- Purpose: brings a gearmotor's short shaft out through a case and a brick to a pinion.
- Datum: front face of the gearbox, distances along the shaft.
- Motor shaft: 3 mm, flatted to 2.5 mm from 1.0 mm on, 10 mm long; a boss round it ends at 0.8 mm.
- Case wall: from 1.6 to 2.8 mm, with a 5.1 mm hole. The axle must not come out through it when the pinion is pulled off.
- Bearing: 4.9 mm hole in an ABS brick, from 3.8 to 10.0 mm; counterbores 6.2 mm wide run on to the brick's faces at 3.0 and 10.8 mm.
- Pinion: from 11.0 to 18.8 mm; cross bore 4.82 mm with 1.9 mm slots, ribs 1.80 mm apart.
- Load: 44 N mm at most, 180 rpm, dry.
- Fitted at the factory by hand press. 20,000 a year.

One moulding does two jobs: a round sleeve over the motor shaft, then a cross for the pinion. The sleeve is 4.78 mm outside, so it turns in the brick's hole with 0.12 mm of play, and acetal runs dry there. Past the lead-in, more than 0.8 mm of wall is left round the shaft.

The flat in the D bore takes the torque. The bore slides on with 0.04 mm of clearance or more, then tapers to 0.01 mm tight for its last 2.5 mm, so the press is short and light. It ends 0.9 mm before the sleeve gives way to the bare cross.

The first 0.3 mm of the bore is round, 3.6 mm across, and the D's lead-in follows it. The axle's end belongs at 0.9 mm, but the shaft is round up to 1.0 mm. With a D right at the mouth, its flat 1.3 mm from the axis against the shaft's radius of 1.5 mm, the axle would stop 0.1 mm short and the collar would rub on the case wall. The round mouth reaches to 1.2 mm, 0.2 mm past the round of the shaft, so the axle seats and the collar, which ends at 1.5 mm, keeps its 0.1 mm from the wall.

The cross, with 1.84 mm arms, is the weakest section: 44 × 1.84/16 = 5 MPa in shear. A collar, 6.2 mm across and 0.6 mm thick, cannot pass the 5.1 mm hole, so the axle stays in the case. The mould parts lengthwise, with a core pin for the bore.

The part in build123d (millimetres):

```python
"""Output axle. z = 0 is its collar end, 0.9 mm in front of the gearbox's face.

MOTOR_FRONT, OUTPUT_START and FLANK_Y are measured from the middle of the motor case.
"""

from build123d import *

PITCH = 8
GAP = 0.1  # each side, inside the grid
LEAD_IN = 0.3
AXLE_D, AXLE_ARM = 4.78, 1.84
MOTOR_SHAFT, MOTOR_FLAT, MOTOR_SHAFT_L = 3, 2.5, 10
MOTOR_FRONT = 13.1
OUTPUT_START, OUTPUT_COLLAR_D, OUTPUT_COLLAR_T = 14, 6.2, 0.6  # the collar keeps the axle in the case
OUTPUT_PLAY, OUTPUT_GRIP, OUTPUT_GRIP_L = 0.04, 0.01, 2.5  # the D bore slides on, and nips the shaft's end only
FLANK_Y = 3 * PITCH
BASE = (Align.CENTER, Align.CENTER, Align.MIN)


def span(n):
    return n * PITCH - 2 * GAP


def turned(*points):
    """A solid of revolution about z from (radius, z) corners."""
    with BuildPart() as part:
        with BuildSketch(Plane.XZ):
            Polygon(*points, align=None)
        revolve(axis=Axis.Z)
    return part.part


def cross(d, arm):
    with BuildSketch() as section:
        Rectangle(d + 1, arm)
        Rectangle(arm, d + 1)
        Circle(d / 2, mode=Mode.INTERSECT)
    return section.sketch


def axle(n):
    end, r = span(n) / 2, AXLE_D / 2
    with BuildPart() as part:
        extrude(cross(AXLE_D + 1, AXLE_ARM), amount=end, both=True)
        add(turned((0, -end), (r - 0.5, -end), (r, 0.5 - end), (r, end - 0.5), (r - 0.5, end), (0, end)), mode=Mode.INTERSECT)
    return part.part


def output_bore():
    """The D bore of the output axle: a round mouth, a lead-in, a sliding length, and a light grip at the bottom."""
    with BuildPart() as bore:
        grip_from = OUTPUT_BORE_L - OUTPUT_GRIP_L
        for z, undersize in ((LEAD_IN, -LEAD_IN), (2 * LEAD_IN, -OUTPUT_PLAY - GAP), (grip_from - 1, -OUTPUT_PLAY), (grip_from, OUTPUT_GRIP), (OUTPUT_BORE_L, OUTPUT_GRIP)):
            with BuildSketch(Plane.XY.offset(z)):
                add(motor_shaft_section(undersize))
        loft(ruled=True)
        Cylinder(MOTOR_SHAFT / 2 + LEAD_IN, LEAD_IN, align=BASE)  # the shaft is still round where it enters
    return bore.part


def motor_shaft_section(undersize=0):
    with BuildSketch() as section:
        Circle((MOTOR_SHAFT - undersize) / 2)
        with Locations((0, MOTOR_FLAT - (MOTOR_SHAFT + undersize) / 2)):
            Rectangle(MOTOR_SHAFT, MOTOR_SHAFT, align=(Align.CENTER, Align.MIN), mode=Mode.SUBTRACT)
    return section.sketch


OUTPUT_SLEEVE = FLANK_Y - OUTPUT_START
OUTPUT_BORE_L = MOTOR_FRONT + MOTOR_SHAFT_L + GAP - OUTPUT_START

with BuildPart() as part:  # a sleeve on the motor's D shaft that ends as a cross axle
    with Locations((0, 0, OUTPUT_SLEEVE)):
        add(axle(2))
    Cylinder(AXLE_D / 2, OUTPUT_SLEEVE + GAP, align=BASE)
    Cylinder(OUTPUT_COLLAR_D / 2, OUTPUT_COLLAR_T, align=BASE)
    add(output_bore(), mode=Mode.SUBTRACT)

result = part.part
```
